- Closes the top of a drone's clip-on camera and lies against the battery bay above it.
- Origin at the body centre, x forward; heights above the floor.
- Camera case: rim at height 36.2, x = -16.5 to 25, y = ±13, corner radius 3. Its two hooks rise past this part at x = 7.7, 8.8 wide, inner faces at y = ±13.1, and must be free to bend inward by 0.8.
- Bay: flat underside at 42.4, with a peg 2.8 across at the origin, reaching down to 38.65, to centre the camera.
- Circuit board: top at 35.6, to be clamped by 1.4 mm screws, 6 long under the head, coming up from seats at height 33.8 at (-13.2, -8.2) and (20, 8.2).
- Openings: lens 7 (y = 0) and aerial 1.2 (y = -8.7), both at height 36.2 in front; a socket 6.75 x 3.4 at the rear, y = 7, standing on the board; a microSD card on the right at x = -3.4, height 36.8 to 38.2.
- 100,000 a year, with simple tooling.

Four openings in the side walls would normally need slides. Here each of them reaches down to the rim, so it is a notch that draws with the lid, and the case closes it from below.

The lid is a shallow ABS tray with walls of 1.05 mm. Its top is flat because it rests on the bay. A hole 3.1 mm wide, with a lead-in, takes the 2.8 mm peg and centres the camera.

Two bosses hang down to the board's top face. The screws pull them against it, so closing the camera also clamps the board, and each screw reaches about 4 mm into its boss.

Beside the hooks the lid is cut back to 11.2 mm from the middle. That leaves 1.9 mm behind each hook, more than twice the 0.8 mm it must bend.

The cut goes right through the wall, and on the right it starts at x = 3.1, only 0.6 mm past the 11.8 mm that the card's opening needs. An opening of just that width would leave a tooth of wall 0.6 mm wide and 2 mm high hanging between the two, and a fingernail or a badly aimed card could snap it off. So the card's opening runs on from x = 2.5 into the cut, and no tooth is left.

CAD program (CadQuery, mm):

```python
"""Camera lid."""

import math
import cadquery as cq

PLAY = 0.1
LEAD_IN = 0.3  # chamfer on pegs, spigots and the mouths of their holes
PILOT_D = 1.1
BOSS_D = 3.2
BAY_Z = 42.4
CAMERA_SOCKET = (6.75, 3.4, 5.5, 7)
CAMERA_REAR = -16.5
CAMERA_FRONT = 25
CAMERA_HALF = 13
CAMERA_SEAM = 36.2
CAMERA_CORNER = 3
CAMERA_WALL = 0.95
CAMERA_SCREWS = [(-13.2, -8.2), (20, 8.2)]
CAMERA_BOARD_TOP = CAMERA_SEAM - 0.6
HOOK_X = 7.7
HOOK_W = 9
CAMERA_PEG_D = 2.8
LID_T = 1.05
LENS_D = 7
RECORDER_T = 0.8
CARD_SLOT, CARD_X = (11.8, 1.4), -3.4  # for a microSD card, 11 x 15 x 1
LEAD_Y = 7
AERIAL_Y = -8.7
COAX_D = 1.2


def tan(degrees):
    return math.tan(math.radians(degrees))


def block(x0, x1, y0, y1, z0, z1):
    """A box between two values of each coordinate."""
    return cq.Workplane("XY", origin=(x0, y0, z0)).box(x1 - x0, y1 - y0, z1 - z0, centered=False)


def tray(x0, x1, half, rim, bottom, corner, edge):
    """A drafted box with round corners, from its rim to a bottom with a round edge."""
    outline = cq.Sketch().rect(x1 - x0, 2 * half).vertices().fillet(corner)
    return (
        cq.Workplane("XY", origin=((x0 + x1) / 2, 0, rim))
        .placeSketch(outline)
        .extrude(bottom - rim, taper=1)
        .faces(">Z")
        .edges()
        .fillet(edge)
    )


def camera_body(inset):
    """The camera from its seam to its top; with an inset, the room that far inside."""
    return tray(
        CAMERA_REAR + inset,
        CAMERA_FRONT - inset,
        CAMERA_HALF - inset,
        CAMERA_SEAM,
        BAY_Z - inset,
        CAMERA_CORNER - inset,
        1.4 - inset,
    )


def screw_bosses():
    """Bosses for the screws, wider toward their roots by the draft."""
    length = BAY_Z - CAMERA_WALL / 2 - CAMERA_BOARD_TOP
    boss = cq.Solid.makeCone(BOSS_D / 2, BOSS_D / 2 + length * tan(0.6), length)
    return (
        cq.Workplane("XY", origin=(0, 0, CAMERA_BOARD_TOP))
        .pushPoints(CAMERA_SCREWS)
        .eachpoint(lambda loc: boss.moved(loc))
    )


def hook_notch():
    """Room for a hook to be pinched into, wider toward the top by the draft."""
    y0, y1 = CAMERA_HALF - 1.8, CAMERA_HALF + 1
    width, depth, height = HOOK_W + 2 * PLAY, y1 - y0, BAY_Z + 1 - CAMERA_SEAM
    grow = 2 * height * tan(1)
    return (
        cq.Workplane("XY", origin=(HOOK_X, (y0 + y1) / 2, CAMERA_SEAM))
        .rect(width, depth)
        .workplane(offset=height)
        .rect(width + grow, depth + grow)
        .loft(ruled=True)
    )


def make_camera_lid():
    """The upper half, notched for the hooks and pierced for the peg."""
    lid = camera_body(0).cut(camera_body(LID_T)).union(screw_bosses())

    pilots = (
        cq.Workplane("XY", origin=(0, 0, CAMERA_BOARD_TOP))
        .pushPoints(CAMERA_SCREWS)
        .circle(PILOT_D / 2)
        .extrude(BAY_Z - LID_T - CAMERA_BOARD_TOP)
    )
    lid = lid.cut(pilots)

    # the hole for the peg, with its lead-in
    peg_hole_d = CAMERA_PEG_D + 3 * PLAY
    lid = (
        lid.faces(">Z")
        .workplane(origin=(0, 0, BAY_Z))
        .cskHole(peg_hole_d, peg_hole_d + 2 * LEAD_IN, 90)
    )

    notch = hook_notch()
    lid = lid.cut(notch).cut(notch.mirror("XZ"))

    # Lens, aerial, socket and memory card pass through the seam. The card's opening runs on
    # into the hook's notch, so that no tooth of wall is left between them.
    front = (
        cq.Workplane("YZ", origin=(CAMERA_FRONT - 2, 0, CAMERA_SEAM))
        .circle((LENS_D + PLAY) / 2)
        .moveTo(AERIAL_Y, 0)
        .circle((COAX_D + PLAY) / 2)
        .extrude(3)
    )
    sill = CAMERA_BOARD_TOP - PLAY
    socket = block(
        CAMERA_REAR - 1, CAMERA_REAR + 2,
        LEAD_Y - CAMERA_SOCKET[0] / 2 - 0.2, LEAD_Y + CAMERA_SOCKET[0] / 2 + 0.2,
        sill, sill + CAMERA_SOCKET[1] + 0.3,
    )
    card = block(
        CARD_X - CARD_SLOT[0] / 2, HOOK_X - HOOK_W / 2,
        -CAMERA_HALF - 1, -CAMERA_HALF + 2,
        CAMERA_SEAM, CAMERA_BOARD_TOP + RECORDER_T + 0.4 + CARD_SLOT[1],
    )
    return lid.cut(front).cut(socket).cut(card)


result = make_camera_lid()
```
